Four of these sit end to end on a 13.97 mm servo motor shaft and fill 51 mm of it. Each carries a ring of four curved magnets with a 10.5 mm inner radius, their bevelled edges 1.6 mm apart, and must lead the flux from pole to pole. A straight key, 3 mm wide and 1.2 mm proud of the shaft, drives all four. To smooth the torque, each ring of magnets has to stand 7.5° further round than the one before, yet the stores should hold only one kind of this part. The rotor turns at 7000 rpm, and each ring passes up to 0.7 N m. The magnets are glued on and need something to set their places. Yearly need: 16,000.

The outline is constant along the axis and the part must conduct flux, so it is pressed from soft iron powder and sintered. The bore is then sized to 14 mm and its lead-ins are cut.

The sleeve is 12.75 mm long and 21 mm across. Four nibs, 1.5 mm wide and 0.5 mm high, stand between the magnets and set their places for gluing.

One part gives all four angles because it has two keyways, 3.75° and 11.25° away from a magnet's centre line, on opposite sides of the bore. Turning the sleeve end for end reverses the angle. The rings therefore stand at -11.25°, -3.75°, 3.75° and 11.25°, in steps of 7.5°.

The keyways are 1.4 mm deep, 0.2 mm clear of the key's top, and leave about 2 mm of iron under the magnets.

CAD program (FreeCAD, mm):

```python
"""Rotor sleeve. Carries one row of magnets."""

import FreeCAD as App
import Part
from FreeCAD import Vector

LEAD_IN = 0.5
LAMINATION_T = 0.5
LAMINATIONS = 102
STACK_L = LAMINATION_T * LAMINATIONS
SLEEVE_BORE = 14
SLEEVE_OD = 21
NIB_W = 1.5
NIB_H = 0.5
POLES = 4
ROWS = 4
STAGGER = 7.5
ROW_L = STACK_L / ROWS
SLEEVE_KEYWAYS = (STAGGER / 2, 180 + 1.5 * STAGGER)  # either keyway, with the sleeve either way round, gives the four rows
KEY_W = 3
HUB_KEYWAY_DEPTH = 1.4

Z = Vector(0, 0, 1)


def mouth(d, z, way):
    """The lead-in of a bore that starts at z and runs that way."""
    return Part.makeCone(d / 2 + LEAD_IN, d / 2, LEAD_IN, Vector(0, 0, z), Z * way)


def keyed_bore(d, ways, length):
    bore = Part.makeCylinder(d / 2, length)
    key = Part.makeBox(d / 2 + HUB_KEYWAY_DEPTH, KEY_W, length, Vector(0, -KEY_W / 2, 0))
    keys = [key.rotated(Vector(), Z, way) for way in ways]
    return bore.multiFuse(keys).removeSplitter()


def sleeve_body():
    """The magnets' seat, with a nib between each two poles."""
    seat = Part.makeCylinder(SLEEVE_OD / 2, ROW_L)
    nib = Part.makeBox(2 * NIB_H, NIB_W, ROW_L, Vector(SLEEVE_OD / 2 - NIB_H, -NIB_W / 2, 0))
    nib = nib.makeFillet(0.2, [e for e in nib.Edges if abs(e.Length - ROW_L) < 1e-6])
    nibs = [nib.rotated(Vector(), Z, i * 360 / POLES) for i in range(POLES)]
    body = seat.multiFuse(nibs).removeSplitter()
    return body.rotated(Vector(), Z, 180 / POLES)


sleeve = sleeve_body()
sleeve = sleeve.cut(keyed_bore(SLEEVE_BORE, SLEEVE_KEYWAYS, ROW_L))
sleeve = sleeve.cut(mouth(SLEEVE_BORE, 0, 1))
sleeve = sleeve.cut(mouth(SLEEVE_BORE, ROW_L, -1))

result = sleeve.removeSplitter()
Part.show(result)
```
